The upper door of a hotel robot is driven by a gear motor that stands still while this toothed bar moves with the door.

- Pinion: steel, module 1.5, 44 teeth, 20 degrees, 8 wide. Its axis lies 53.5 from the flat face that carries the bar.
- The door travels 305. With the door shut the pinion is 152 below the bar's middle, and with it open 153 above.
- Two end sensors look at the bar, 49 above and below the pinion. Each must lose sight of it about 20 before the door reaches that end.
- Three M3 screws come through the carrying face, at the bar's middle and 113 each side, and enter it by 3.5.
- Force 36 N at 100 mm/s, dry, near guests' clothes, so no grease.
- 2,000 a year.

The sensors set the length: 305 of travel, plus 49 at each end, less 20 at each end, makes 363 mm. With the pinion at either extreme, more than 28 mm of teeth remain beyond it.

The pinion's pitch radius is 33 mm, so the pitch line must lie 20.5 mm above the carrying face. With 1.5 mm of tooth above that line the bar is 22 mm high. It is 10 mm wide, 1 mm more than the pinion on each side, so small errors in position don't narrow the contact.

At 36 N the tooth roots see only about 7 MPa, so strength allows aluminium. The bar is 6061-T6, sawn, milled with a rack-tooth cutter and hard anodised, which lets the teeth run dry against steel.

Three M3 threads in the back are 4.3 mm deep for the screws' 3.5 mm. They are blind, and far below the teeth.

The part in CadQuery (millimetres):

```python
"""Upper rack."""

import math
import cadquery as cq

MODULE = 1.5
RACK_W = 10
UPPER_RACK = (363, 22)
RACK_SCREWS = (-113, 0, 113)
RACK_THREAD = 4.3

TOOTH_PITCH, FLANK = math.pi * MODULE, math.radians(20)


def rack(length, high):
    """Its back lies on y = 0, and a tooth stands at its middle."""
    root, tip = (TOOTH_PITCH / 4 + k * MODULE * math.tan(FLANK) for k in (-1.25, 1))
    bottom = high - 2.25 * MODULE
    gap = cq.Sketch().polygon([(-root, bottom), (root, bottom), (tip, high), (-tip, high), (-root, bottom)])
    gaps = (
        cq.Workplane("XY")
        .rarray(TOOTH_PITCH, 1, 2 * math.ceil(length / TOOTH_PITCH / 2), 1)
        .placeSketch(gap)
        .extrude(RACK_W / 2, both=True)
    )
    screws = [(x, 0) for x in RACK_SCREWS]
    return (
        cq.Workplane("XY")
        .box(length, high, RACK_W, centered=(True, False, True))
        .cut(gaps)
        .copyWorkplane(cq.Workplane("XZ"))
        .pushPoints(screws)
        .circle(3 / 2)
        .cutBlind(-RACK_THREAD)
        .copyWorkplane(cq.Workplane("XZ"))
        .pushPoints(screws)
        .circle(2.5 / 2)
        .cutBlind(-RACK_THREAD - 0.8)
    )


result = rack(*UPPER_RACK)
```
